Two plastic plates, each 3 mm thick, form the sides of a robot's hand and must be held parallel with 49 mm between their inner faces; the spacers wanted here, eighteen a year, stand at three places in each hand. The plates have pairs of M3 clearance holes 6 mm apart at each place, though at two places one plate has only a single hole. The tightest place lies between two meshing gears, 53 mm over the teeth with axes 51 mm apart: there the spacer is centred 22 mm from the line through the axes, with its holes in a row square to that line.

A flat bar does this better than round pillars: two screws in one end keep it from turning, and it is narrow where the gears need room.

I saw it from 12 × 6 mm 6061 bar, cut to 49 mm. Stock width and thickness stay as they come, so only the length and the threads take work.

The gears decide the thickness. At the bar's lower end, 16 mm from the line of axes, the teeth come within 4.4 mm of the middle, and a 6 mm bar leaves 1.4 mm on each side.

Each end has two M3 threads 6 mm apart, 7 mm deep in holes drilled 9 mm, with 1.5 mm of metal beside them. Where a plate has one hole, a thread stays empty. One piece for all places is simpler than two kinds.

The model, in OpenSCAD:

```openscad
// Post.

$fn = 96;
eps = 0.01;

TAP_DRILL = [[3, 2.5], [4, 3.3], [5, 4.2], [6, 5]];
GAP = 24.5;
POST_L = 12;
POST_W = 6;
POST_PITCH = 6;
POST_THREAD = [7, 9];

// A blind thread in the tap drill's hole, down from the origin.
module tapped(d, depth, drilled) {
    translate([0, 0, -depth])
        cylinder(d = d, h = depth + eps);
    translate([0, 0, -drilled])
        cylinder(d = lookup(d, TAP_DRILL), h = drilled + eps);
}

module post() {
    difference() {
        cube([POST_L, POST_W, 2 * GAP], center = true);
        for (x = [-1, 1], end = [0, 1])
            mirror([0, 0, end])
                translate([x * POST_PITCH / 2, 0, GAP])
                    tapped(3, POST_THREAD[0], POST_THREAD[1]);
    }
}

post();
```
